On each of a rover's four wheel drives, the outer ball bearing lies flush with the end of its tube, and something must keep it there when the wheel pulls outward with up to 30 N. The tube's end is 32 mm across; the bearing's outer ring is 19 mm across and turns not at all, while its inner ring, 12.9 mm across, turns with the wheel; four M3 cap screws with heads 3 mm high already pass the tube's end on a 26 mm circle. The wheel's hub turns close by, 12.8 mm across for the first 1.5 mm and 18 mm beyond, and the wheel's flat face turns 5 mm from the tube's end; the yearly need is 160.

Axial room decides the thickness. The wheel's face is 5 mm away and the screw heads take 3 mm, so a 1 mm sheet leaves 1 mm of air. It also stays 0.5 mm short of the hub's 18 mm step.

Thirty newtons on a ring held by four screws is a light load, so 5052 will do. The ring is laser-cut, deburred so that it lies flat on the bearing, and anodised.

The bore is 17 mm. It laps the standing outer ring by 1 mm all round, clears the turning inner ring, and leaves 2.1 mm round the hub's neck. The outside is 33 mm, which keeps 1.85 mm of metal beyond the screw holes. Those are 3.3 mm, on the 26 mm circle, so the existing screws clamp the ring and no fastener is added.

The model, in CadQuery:

```python
"""Bearing retainer."""

import cadquery as cq

GEARBOX_PCD = 26
DRIVE_NOSE_D = 32

thickness = 1

plate = (
    cq.Workplane("XY")
    .circle(DRIVE_NOSE_D / 2 + 0.5)
    .circle(8.5)
    .polarArray(GEARBOX_PCD / 2, 45, 360, 4)
    .circle(1.65)
    .extrude(thickness)
)

result = plate
```
